On a folding workbench the fixed half of the top stands on two supports, 100,000 a year, each fixed for good to the flat top of a 29 mm wide steel rail. A tilting bracket, 39 mm wide inside, turns on two rivets with 6 mm shanks, 36 mm above the rail and 16 mm from the support's jaw-side end; level, its 25 mm wide heel must land 3 mm above the rail, 67.5 to 69 mm from that end, and the board's underside passes 19 mm from the pivot axis as it tilts. A cross pin up to 7.8 mm thick, 18 mm from the pivots, carries a cone tapering from 13 to 12.2 mm over 3 mm, which must lock the board at 0, 45 and 90° against 5.5 kN.

The lock asks for a hole as deep as the cone's working length, so the sheet is 3 mm thick. It is S355MC, the cold-forming grade, because plain S355 may crack at the 2.4 mm inner bends. Three 13 mm detents lie on an 18 mm radius, joined by an 8.4 mm track for the pin's shank. The track leaves only two corners, 4.2 mm together, to hold the cone. The holes are straight and the cone tapers by 0.4 mm a side, so at first only the rim bears, and under full load the corners bed in. Even over the whole depth the pressure is 5.5 kN / (3 x 4.2 mm) = 437 MPa, above the steel's yield of 355 MPa. Backed by the sheet around them, the corners bear about 1.5 times that yield, 530 MPa, so the cone comes to rest before it bears over the whole depth: allow for up to 0.4 mm of bedding in, or 1.3° of tilt.

The piece is a U, 38 mm wide, 48 mm tall and 64 mm long. Its sides flare out from a narrower base, which leaves a groove along each side for the weld. The base runs on as a 21 mm wide tongue to 70.5 mm, and the bracket's heel stands on it.

The top corner at the jaw end is rounded by 12 mm. Left square, it would be 20 mm from the pivot, and the board passes at 19. A progressive die makes the piece, which is powder coated after welding.

The model, in FreeCAD:

```python
"""Saddle. Flared U with the tilt rivets' holes, the index track and a step for the bracket's heel; under the front board it is welded to the rail."""

import FreeCAD as App
import Part
from FreeCAD import Vector
from math import cos, radians, sin

SADDLE_T = 3
RIVET_HOLE = 6.2
TILT_Y = 16
TILT_Z = 36
INDEX_R = 18
SADDLE_L, SADDLE_W, SADDLE_BASE, SADDLE_FLARE = 64, 38, 31, 7
SADDLE_H, SADDLE_R, SADDLE_CROP, SADDLE_CORNER, STEP_W, STEP_CORNER = 48, 2.4, 26, 4, 21, 1.5
UPRIGHT = 90
DETENTS = 3
DETENT_D = 13
TRACK_W = 8.4
BRACKET_L = 69


def trough(height):
    """Closed outline of the flared U, up to that height."""
    side = [(SADDLE_W / 2, height), (SADDLE_W / 2, SADDLE_FLARE), (SADDLE_BASE / 2, 0)]
    points = [Vector(x, 0, z) for x, z in side + [(-x, z) for x, z in side[::-1]]]
    return Part.makePolygon(points + points[:1])


def bent(outline, radius):
    """Solid of the outline along the saddle, its lower edges rounded."""
    solid = Part.Face(outline).extrude(Vector(0, SADDLE_L, 0))
    bends = [
        e for e in solid.Edges
        if e.BoundBox.YLength > SADDLE_L / 2 and e.BoundBox.ZMax < SADDLE_H / 2
    ]
    return solid.makeFillet(radius, bends)


# bent sheet: the inner radius is SADDLE_R
cavity = bent(trough(SADDLE_H + 2 * SADDLE_T).makeOffset2D(-SADDLE_T, 2), SADDLE_R)
saddle = bent(trough(SADDLE_H), SADDLE_R + SADDLE_T).cut(cavity)

# corners of the uprights
front = Vector(0, 0, SADDLE_H)
crop_top = Vector(0, SADDLE_L - SADDLE_CROP, SADDLE_H)
crop_end = Vector(0, SADDLE_L, SADDLE_H - SADDLE_CROP)
corners = [Vector(0, 0, 0), Vector(0, SADDLE_L, 0), crop_end, crop_top, front]
profile = Part.Face(Part.makePolygon(corners + corners[:1]))
profile.translate(Vector(-SADDLE_W, 0, 0))
side = profile.extrude(Vector(2 * SADDLE_W, 0, 0))
for radius, places in (
    (SADDLE_H - TILT_Z, [front]),
    (SADDLE_CORNER, [crop_top, crop_end]),
):
    edges = [e for e in side.Edges if any(e.CenterOfMass.isEqual(p, 1e-4) for p in places)]
    side = side.makeFillet(radius, edges)
saddle = saddle.common(side)

step = Part.makeBox(STEP_W, BRACKET_L + STEP_CORNER, SADDLE_T, Vector(-STEP_W / 2, 0, 0))
step = step.makeFillet(STEP_CORNER, [e for e in step.Edges if e.BoundBox.ZLength > SADDLE_T / 2])
saddle = saddle.fuse(step).removeSplitter()


# track and detents
def tilt(y, z):
    """Point beside the saddle, measured from the tilt rivets' axis."""
    return Vector(-SADDLE_W, TILT_Y + y, TILT_Z + z)


across = Vector(1, 0, 0)
inner, outer = INDEX_R - TRACK_W / 2, INDEX_R + TRACK_W / 2
mid_x, mid_y = cos(radians(UPRIGHT / 2)), -sin(radians(UPRIGHT / 2))
rivet = Part.makeCylinder(RIVET_HOLE / 2, 2 * SADDLE_W, tilt(0, 0), across)
track_outline = Part.Wire([
    Part.Arc(tilt(0, -outer), tilt(outer * mid_x, outer * mid_y), tilt(outer, 0)).toShape(),
    Part.LineSegment(tilt(outer, 0), tilt(inner, 0)).toShape(),
    Part.Arc(tilt(inner, 0), tilt(inner * mid_x, inner * mid_y), tilt(0, -inner)).toShape(),
    Part.LineSegment(tilt(0, -inner), tilt(0, -outer)).toShape(),
])
track = Part.Face(track_outline).extrude(across * (2 * SADDLE_W))
detents = []
for i in range(DETENTS):
    angle = radians(-90 + i * UPRIGHT / (DETENTS - 1))
    center = tilt(INDEX_R * cos(angle), INDEX_R * sin(angle))
    detents.append(Part.makeCylinder(DETENT_D / 2, 2 * SADDLE_W, center, across))

result = saddle.cut(rivet).cut(track.multiFuse(detents)).removeSplitter()
Part.show(result)
```
